We need the tall front cover of an indoor delivery robot, between its lower skirt and its cap. Measure from the floor under the body's middle, y forward. The skin is an end of R2000 at y = 260, between sides of R1500 at x = ±225, with R75 corners. The side covers end at y = 172, the skirt at z = 281, the cap at z = 962. The cap's rim has a notch 254 wide and 26.6 high in the middle, with sides leaning 3 degrees.

Frame faces lie at y = 236: two at x ±75, z 271, with M4 threads, and two at x ±150 round z 972, where ribs of the cap leave a slot of 3.5.

A depth camera looks forward and down at 45 degrees. Its face is centred at y 245.5, z 977, with apertures at x -26, 2 and 34 and a small sensor at x 18. It must see the floor close ahead. Loads are hands and luggage only. Yearly need: 3,000.

The camera decides the shape. It sits inside the skin and looks steeply down, so a flat front would block its view. I sink a wedge into the panel: 24 deep at the top, fading to 3 at the foot, 210 wide on its floor and up to 241 at the skin. Its roof slopes at 45 degrees, parallel to the camera's face, and rises into the cap's notch.

The panel is moulded in ABS, 3 thick, and drawn forward. The three 11 mm lens holes and the 4 mm sensor hole run along the same pull, although the roof is slanted, so they need no slide.

Two upper tabs, 3 thick, slip into the 3.5 slot under the cap. Two lower tabs take M4 screws at z 271, where the skirt hides them. The panel is slid up and then fixed at its foot. The tabs' flanks lean by 3 degrees, because the mould's halves shut on each other there.

The top and foot edges lean by 0.5 degrees, so that the panel is less high in front than at the side covers. Level edges would catch in that mould: they would run 84 along the pull without draft, and stand up to 0.36 past webs that fall by 0.5 in 21 from the tabs to the wall, which hooks the mould's front half. The webs lie flush with the leaning edges. The seams to cap and skirt open from 0.6 at the side covers to 1.3 in front; in the cap's notch they stay at 0.6 to 0.7.

The part in build123d (millimetres):

```python
"""Front panel."""

import functools
import math
from build123d import *

HALF_W, HALF_L = 225, 260
SIDE_R, END_R, CORNER_R = 1500, 2000, 75
WALL = 3  # of all covers
DRAFT = 0.6  # degrees
SHUT_OFF = 3  # degrees, of edges along which the mould's halves close on each other
SHUT_SLOPE = math.tan(math.radians(SHUT_OFF))
EDGE_DRAFT = 0.5  # degrees, of the top and foot edges, which run along the pull
EDGE_SLOPE = math.tan(math.radians(EDGE_DRAFT))
COVE = WALL / 2
SEAM = 0.6  # gap between two covers
SEAM_Y = 172  # where the side panels end
TAB_Y = 236
TAB_W, TAB_END, LOW_TAB_Z, TOP_TAB_Z = 24, 8, 271, 972
LOW_TAB_X = 75
TOP_TAB_X = 150
COLLAR_Z = 281
RECESS_W, RECESS_FLOOR_W, RECESS_DEPTH, RECESS_ROOF_R = 246, 210, 24, 6
CAMERA_BROW = (RECESS_W + 4, RECESS_DEPTH + 2)  # where the front panel reaches up into the cap
LENS_HOLES_X, LENS_HOLE_D = (-26, 2, 34), 11
PINHOLE_X, PINHOLE_D = 18, 4  # for the camera's proximity sensor
CAP_Z = 962
CUT, KEEP = Mode.SUBTRACT, Mode.INTERSECT


def at_x(x):
    """Sketch plane with (y, z); it extrudes toward +x."""
    return Plane.YZ.offset(x)


def at_y(y):
    """Sketch plane with (x, z); it extrudes toward -y."""
    return Plane.XZ.offset(-y)


def at_z(z):
    return Plane.XY.offset(z)


def both(half):
    return (-half, half)


def outline(plane, points, radius=0, grow=0):
    """A polygon, with its corners rounded or its sides moved outward."""
    area = sum(a[0] * b[1] - a[1] * b[0] for a, b in zip(points, [*points[1:], points[0]]))
    with BuildSketch(plane) as sketch:
        Polygon(*(points if area > 0 else points[::-1]), align=None)
        if grow:
            offset(amount=grow, kind=Kind.INTERSECTION)
        if radius:
            fillet(sketch.vertices(), radius)
    return sketch.sketch


def discs(plane, centres, diameter):
    with BuildSketch(plane) as sketch:
        with Locations(*centres):
            Circle(diameter / 2)
    return sketch.sketch


def plan(inset, z):
    """The body's outline, moved inward by inset."""
    side, end = Vector(HALF_W - SIDE_R, 0), Vector(0, HALF_L - END_R)
    a, b, apart = SIDE_R - CORNER_R, END_R - CORNER_R, (end - side).length
    turn = math.degrees(math.acos((a * a + apart * apart - b * b) / (2 * a * apart)))
    corner = side + (end - side).normalized().rotate(Axis.Z, turn) * a
    p = side + (corner - side).normalized() * (SIDE_R - inset)
    q = end + (corner - end).normalized() * (END_R - inset)
    with BuildSketch(at_z(z)) as sketch:
        with BuildLine():
            for s in (1, -1):
                ThreePointArc((s * p.X, -s * p.Y), (s * (HALF_W - inset), 0), (s * p.X, s * p.Y))
                RadiusArc((s * p.X, s * p.Y), (s * q.X, s * q.Y), inset - CORNER_R)
                ThreePointArc((s * q.X, s * q.Y), (0, s * (HALF_L - inset)), (-s * q.X, s * q.Y))
                RadiusArc((-s * q.X, s * q.Y), (-s * p.X, s * p.Y), inset - CORNER_R)
        make_face()
    return sketch.sketch


@functools.cache
def column(inset, z0=-60, z1=1150):
    with BuildPart() as body:
        extrude(plan(inset, z0), z1 - z0)
    return body.part


def band(z0, z1, y0, y1, slope):
    """A layer across the whole width: z0 to z1 at y0, opening by slope toward y1."""
    rise = abs(y1 - y0) * slope
    with BuildPart() as layer:
        extrude(outline(at_x(0), [(y0, z0), (y1, z0 - rise), (y1, z1 + rise), (y0, z1)]), HALF_L + 60, both=True)
    return layer.part


def mirrored(half):
    """A line or outline from its half at +x."""
    return [(-x, y) for x, y in half[::-1]] + half


def grid(us, vs):
    return [(u, v) for u in us for v in vs]


@functools.cache
def front_panel_body(inset):
    """With the wedge that clears the camera's view, under a roof at 45 degrees."""
    lean = math.degrees(math.atan2(RECESS_DEPTH - WALL, CAP_Z - COLLAR_Z))
    floor = Plane((0, HALF_L - RECESS_DEPTH, CAP_Z)).rotated((lean, 0, 0))
    near, far = RECESS_FLOOR_W / 2, RECESS_W - RECESS_FLOOR_W / 2
    with BuildPart() as recess:
        with BuildSketch(floor) as section:
            add(outline(Plane.XY, mirrored([(near, 0), (far, 2 * RECESS_DEPTH)]), grow=inset))
            fillet(section.vertices().group_by(Axis.Y)[0], 2 * RECESS_ROOF_R + inset)
        extrude(amount=800, both=True)
        split(bisect_by=Plane(floor.origin, z_dir=(0, -1, 1)).offset(inset), keep=Keep.BOTTOM)
        fillet(recess.faces().sort_by(Axis.Z)[-1].edges().sort_by(Axis.Z)[:-1], RECESS_ROOF_R + inset)
    with BuildPart() as body:
        add(column(inset, COLLAR_Z if inset == WALL else 200, 1060))
        add(recess.part, mode=CUT)
        if inset == WALL:
            fillet([e for e in body.edges(Select.NEW) if e.center().Z > COLLAR_Z + 1], COVE)
    return body.part


def tab_wedges(xs, y, zs):
    """What the tabs on the plane y keep within: they widen toward the cover's wall."""
    half, flare = TAB_W / 2, (300 - y) * SHUT_SLOPE
    with BuildPart() as wedges:
        for x in xs:
            extrude(outline(at_z(zs[0]), [(x - half, y), (x + half, y), (x + half + flare, 300), (x - half - flare, 300)]), zs[1] - zs[0])
    return wedges.part


def hung_tabs(xs, y, edge, seat, within):
    """Tabs on the plane y that reach from a cover's edge past the height seat; those that point down take a screw there."""
    way = math.copysign(1, seat - edge)
    end = seat + way * TAB_END
    root, tip = (edge - way * (v - SEAM_Y - SEAM) * EDGE_SLOPE for v in (y + WALL, HALF_L))  # flush with the cover's leaning edge
    profile = [(y, root - way * 2.5), (HALF_L, root - way * WALL), (HALF_L, tip), (y + WALL, root), (y + WALL, end), (y, end)]
    with BuildPart() as tabs:
        extrude(outline(at_x(0), profile), HALF_W, both=True)
        fillet(tabs.edges().sort_by_distance((0, y + WALL, root))[0], COVE)
        add(tab_wedges(xs, y, (edge - 40, edge + 40)), mode=KEEP)
        add(within, mode=KEEP)
        if way < 0:
            extrude(discs(at_y(y), [(x, seat) for x in xs], 4.5), -WALL, mode=CUT)
    return tabs.part


z0, z1, brow, top = COLLAR_Z + SEAM, CAP_Z - SEAM, CAMERA_BROW[0] / 2, CAP_Z + CAMERA_BROW[1]
with BuildPart() as room:  # it gets less high toward the front, for draft; the brow has its full size at y = 250
    add(band(z0, z1, SEAM_Y + SEAM, 300, -EDGE_SLOPE))
    extrude(outline(at_y(TAB_Y - 6), mirrored([(brow + (top - z1 + 10) * SHUT_SLOPE, z1 - 10), (brow, top)]), grow=20 * EDGE_SLOPE), -50, taper=EDGE_DRAFT)
with BuildPart() as panel:
    add(front_panel_body(0))
    add(front_panel_body(WALL), mode=CUT)
    add(room.part, mode=KEEP)
    add(hung_tabs(both(LOW_TAB_X), TAB_Y, z0, LOW_TAB_Z, front_panel_body(WALL / 2)))
    add(hung_tabs(both(TOP_TAB_X), TAB_Y, z1, TOP_TAB_Z, front_panel_body(WALL / 2)))
    for xs, d in ((LENS_HOLES_X, LENS_HOLE_D), ([PINHOLE_X], PINHOLE_D)):
        extrude(discs(at_y(HALF_L), grid(xs, [CAP_Z + RECESS_DEPTH / 2 + 1]), d), 30, taper=DRAFT, mode=CUT)

result = panel.part
```
